Cover the front of the left shin of a child's walking exoskeleton, from the ankle to just over the knee. With the ankle axis as datum, the outer frame plate has 4 mm holes at 60 mm ahead and 200 up, and at 58 ahead and 90 up. An actuator between the plates reaches 81 mm ahead. The knee axis is 270 mm up, and the thigh's cover starts 299 up in front when the leg is straight. A raised trim panel screws onto this cover from the front with two 2.9 mm tapping screws, 11 mm inboard of the plate's outer face, 76 and 152 up. The foot moves below it, 25° down and 15° up, and rolls 14° each way. Two a year, and children's hands touch it.

I print it from PA12 powder with a 2.4 mm wall and paint it; a mould for two a year is out of the question. The front wall lies 92 to 97 mm ahead of the axis, which leaves about 13 mm before the actuator's gear case.

At the knee it swells into a bulge that ends 274 mm up, 25 mm under the thigh's cover when the leg is straight. That gap opens as the knee bends and closes as the leg straightens, and a finger needs 25 mm of it: a bulge that ended 290 mm up would close to 9 mm, 16 mm too little. Its rear edge would come as near to the thigh's frame, and would still close to 18 mm from it if the bulge were only made lower. So the edge is also cut back at the sides and the rear: it slopes from 110 mm ahead of the axis at the top to 84 mm ahead at 216 mm up, and at least 25 mm stay free all along the thigh's cover and frame. The back is open, and so is the top of the bulge.

Two hollow posts of 14 mm stand on the plate and take M4 screws from outside. Two solid bosses of 7 mm with 2.3 mm pilot holes take the trim panel's screws. At the bottom the outer corner is cut off at a slope, for the foot when it rolls and pitches, and a narrow fin continues toward the child's ankle.

CAD program (CadQuery, mm):

```python
"""Shin shell left. The front of the shin, with the knee bulge, the fin at the ankle and two bosses for the panel.

The origin lies on the floor in the robot's middle plane, and -y is ahead: the ankle axis is at y = 0, z = 100, and the plate's outer face at x = 241.75.
"""

import math
import cadquery as cq

Z = cq.Vector(0, 0, 1)
LEG_X = 210
PLATE = 6.35
GAP = 50.8
HALF = GAP / 2 + PLATE
SHIN_POSTS = [(-60, 300), (-58, 190)]
WALL = 2.4
POST_D = 14
POST_BORE = 9
POST_FLOOR = 3
SEAM_W, SEAM_DEPTH = 1.6, 0.8
SHIN_PANEL_SCREWS = [(231, -97, 176), (231, -99, 252)]
CLEAR = {3: 3.4, 4: 4.5, 5: 5.5, 6: 6.6, 8: 9, 10: 11}


def outline(path, nodes):
    """A closed wire on the workplane, through corners (u, v) and rounded corners (u, v, radius)."""
    corners = [cq.Vector(n[0], n[1]) for n in nodes]
    for k, at in enumerate(corners):
        radius = nodes[k][2] if len(nodes[k]) > 2 else 0
        before = (at - corners[k - 1]).normalized()
        after = (corners[(k + 1) % len(corners)] - at).normalized()
        half = before.getAngle(after) / 2
        back = radius * math.tan(half) if radius else 0
        start, end = at - before * back, at + after * back
        path = path.lineTo(start.x, start.y) if k else path.moveTo(start.x, start.y)
        if radius:
            mid = at + (after - before).normalized() * (radius / math.cos(half) - radius)
            path = path.threePointArc((mid.x, mid.y), (end.x, end.y))
    return path.close()


def oblong(u0, u1, v0, v1, r=0):
    return [(u0, v0, r), (u1, v0, r), (u1, v1, r), (u0, v1, r)]


def inset(nodes, by):
    """The corners of an anticlockwise outline, moved inward."""
    moved = []
    for a, b, c in zip(nodes[-1:] + nodes, nodes, nodes[1:] + nodes[:1]):
        n, m = (Z.cross(cq.Vector(q[0] - p[0], q[1] - p[1]).normalized()) for p, q in ((a, b), (b, c)))
        at = cq.Vector(b[0], b[1]) + (n + m) * (by / (1 + n.dot(m)))
        moved.append((at.x, at.y, max(b[2] - math.copysign(by, n.cross(m).z), 0.5)))
    return moved


def ribbon(nodes, t):
    """The outline of a strip that runs along these corners, with its thickness to their left."""
    ends = []
    for a, b, way in ((nodes[0], nodes[1], 1), (nodes[-1], nodes[-2], -1)):
        along = cq.Vector(b[0] - a[0], b[1] - a[1]).normalized()
        end = cq.Vector(a[0], a[1]) + Z.cross(along) * (way * t)
        ends.append((end.x, end.y))
    return nodes + [ends[1], *inset(nodes, t)[-2:0:-1], ends[0]]


def skin(rows, wall=0, ends=(0, 0)):
    """A smooth body through rows of (z, corners). With a wall: the room inside it, its first and last row shifted by ends."""
    shifts = [ends[0], *[0] * (len(rows) - 2), ends[1]]
    wires = [
        outline(cq.Workplane("XY", origin=(0, 0, z + shift)), inset(nodes, wall) if wall else nodes).val()
        for (z, nodes), shift in zip(rows, shifts)
    ]
    return cq.Workplane(obj=cq.Solid.makeLoft(wires))


def sink(body, rows, outlines, back, ends=(-1, 1)):
    """Sinks seams and flutes, drawn as seen from the front, into the body, as far back as that y."""
    under = skin(rows, SEAM_DEPTH, ends)
    for nodes in outlines:
        seam = outline(cq.Workplane("XZ", origin=(0, back, 0)), nodes).extrude(250 + back)
        body = body.cut(seam.cut(under))
    return body


OUTER_X = LEG_X + HALF


def posts(x, d, length):
    """Rods along x at the places of the posts."""
    return cq.Workplane("YZ", origin=(x, 0, 0)).pushPoints(SHIN_POSTS).circle(d / 2).extrude(length)


def shin_rows():
    rows = [(62, 180, 246, -92), (110, 178, 247, -92), (200, 173, 250, -94), (280, 170, 252, -96), (330, 170, 252, -97)]
    return [(z, [(inner, y, 14), (crease, y, 22), (262, -62, 14), (262, 30, 6), (inner - 2, 30, 6)]) for z, inner, crease, y in rows]


def knee_rows():
    rows = [(282, 14, -100), (298, 26, -109), (325, 35, -117), (356, 39, -122), (378, 37, -119), (390, 29, -108)]
    return [(z, [(216 - w, y, 0.62 * w), (216 + w, y, 0.62 * w), (216 + w + 4, -50, 4), (216 - w - 4, -50, 4)]) for z, w, y in rows]


def fin_rows():
    return [(z, [(x, -92, 3), (190, y, 4), (190, -70, 3), (x, -82, 3)]) for z, x, y in ((66, 138, -104), (100, 147, -102), (150, 160, -99), (192, 166, -92))]


rows = shin_rows()
seams = [[(182, 76, 0), (170, 108, 20), (150, 126, 0)], [(174, 60, 0), (160, 84, 20), (138, 96, 0)]]
shell = sink(skin(fin_rows()), fin_rows(), [ribbon(line, SEAM_W) for line in seams], -94)
shell = shell.union(skin(rows).add(skin(knee_rows())))

# the room inside, around the panel's bosses and the hollow posts that stand on the frame and take M4 screws
room = skin(rows, WALL, (-1, 1)).union(skin(knee_rows(), WALL, (WALL, -WALL)))
for x, y, z in SHIN_PANEL_SCREWS:
    room = room.cut(cq.Workplane("XZ", origin=(x, y + 2, z)).circle(7 / 2).extrude(-10))
room = room.cut(posts(OUTER_X, POST_D, 150))

shell = (
    shell.cut(room)
    .cut(posts(OUTER_X, CLEAR[4], POST_FLOOR))
    .cut(posts(OUTER_X + POST_FLOOR, POST_BORE, 150))
)
for at in SHIN_PANEL_SCREWS:
    shell = shell.cut(cq.Workplane("XZ", origin=at).circle(2.3 / 2).extrude(-12))

ahead = (0, -130, 0)
vent = outline(cq.Workplane("XZ", origin=ahead), oblong(214, 234, 100, 103, 1.2)).extrude(-44)
behind = outline(
    cq.Workplane("XY", origin=(0, 0, 50)),
    [(150, -79), (190, -79), (236, -60), (236, -50), (280, -50), (280, 50), (150, 50)],
).extrude(300)
# with the leg straight, 25 stay free for a finger before the thigh's cover and frame
above = outline(
    cq.Workplane("YZ", origin=(150, 0, 0)),
    [(-130, 374), (-110, 374, 8), (-84, 316, 10), (-40, 312), (-40, 400), (-130, 400)],
).extrude(130)
below = outline(
    cq.Workplane("XZ", origin=ahead),
    [(184, 50), (184, 64), (192, 80, 8), (234, 87, 8), (246, 112, 8), (270, 132), (270, 50)],
).extrude(-100)

result = shell.cut(vent).cut(behind).cut(above).cut(below)
```
